The insulating body of a 7.2 kV sand-filled fuse, which also contains the arc.

- Two metal caps close it. Each has an 18.06 mm bore, 12.5 mm deep, and must be fixed and sealed to the body.
- The caps' inside floors seat on the body's ends, 139.6 mm apart. Each floor has a central cone, 12.8 mm across at the seating plane, that narrows at 45° and reaches 1.2 mm into the body.
- An outer contact of 19.0 mm bore covers the first 14.6 mm from each end and must not touch the body.
- A wound core 8 mm across slides in from one end. Its live parts reach 3.8 mm from the axis, it may sit 0.4 mm off centre, and 1.5 mm of sand must remain around them.
- Loads: 10 bar inside; 250 N sideways at the middle, on one or both of two supports 126.3 mm apart.
- An overload can heat the middle to 155 °C.
- 30,000 a year.

Insulation, arc heat and 155 °C point to a ceramic. I use steatite, extruded as a plain tube and fired.

The bore must exceed 2 × (3.8 + 0.4 + 1.5) = 11.4 mm, so it is 12. With 18.1 mm outside and 17.86 at the ground ends, a pull held by one support gives 250 × 63 = 15,800 N·mm over 445 mm³, or 35 MPa, against a strength of about 120.

Firing strays by 1%, too much for the caps, so each end is ground to a seat of 17.86 mm. That leaves 0.1 mm all round for epoxy. A tube fired 1% small is still 17.92 mm, so there is always something to grind. The seat is 13 mm long, a little more than the cap's depth, and runs out to the fired skin at 45°.

The end faces are ground 139.6 mm apart, because they set the fuse's length. Chamfers of 0.6 mm lead the caps on outside and make room for their cones inside.

The model, in CadQuery:

```python
"""Barrel. Holds the sand and the pressure of the arc; only the ends, under the ferrules, are ground."""

import cadquery as cq

LENGTH, BARREL_D = 142.2, 18.1
FERRULE_D = 20.6
FERRULE_T = 0.8
GRIP = 0.06  # interference of a ferrule on its inner cap, 0.03 to 0.11 with plating and tolerances
BOND = 0.1  # glue line between inner cap and barrel
CAP_T = 0.5
BORE, SEAT_L, LEAD_IN = 12, 13, 0.6  # barrel: bore, ground seats and chamfers
CAP_D = FERRULE_D - 2 * FERRULE_T + GRIP
SEAT_D = CAP_D - 2 * (CAP_T + BOND)
BARREL_Z = FERRULE_T + CAP_T
BARREL_L = LENGTH - 2 * BARREL_Z


def seat():
    """Radius and height along the ground seat at the barrel's lower end: chamfer, seat, run-out."""
    r, step = SEAT_D / 2, (BARREL_D - SEAT_D) / 2
    return [(r - LEAD_IN, 0), (r, LEAD_IN), (r, SEAT_L), (r + step, SEAT_L + step)]


end = [(BORE / 2, LEAD_IN), (BORE / 2 + LEAD_IN, 0), *seat()]
barrel = (
    cq.Workplane("XZ")
    .polyline([*end, *[(r, BARREL_L - z) for r, z in reversed(end)]])
    .close()
    .revolve(360, (0, 0, 0), (0, 1, 0))
)

result = barrel
```
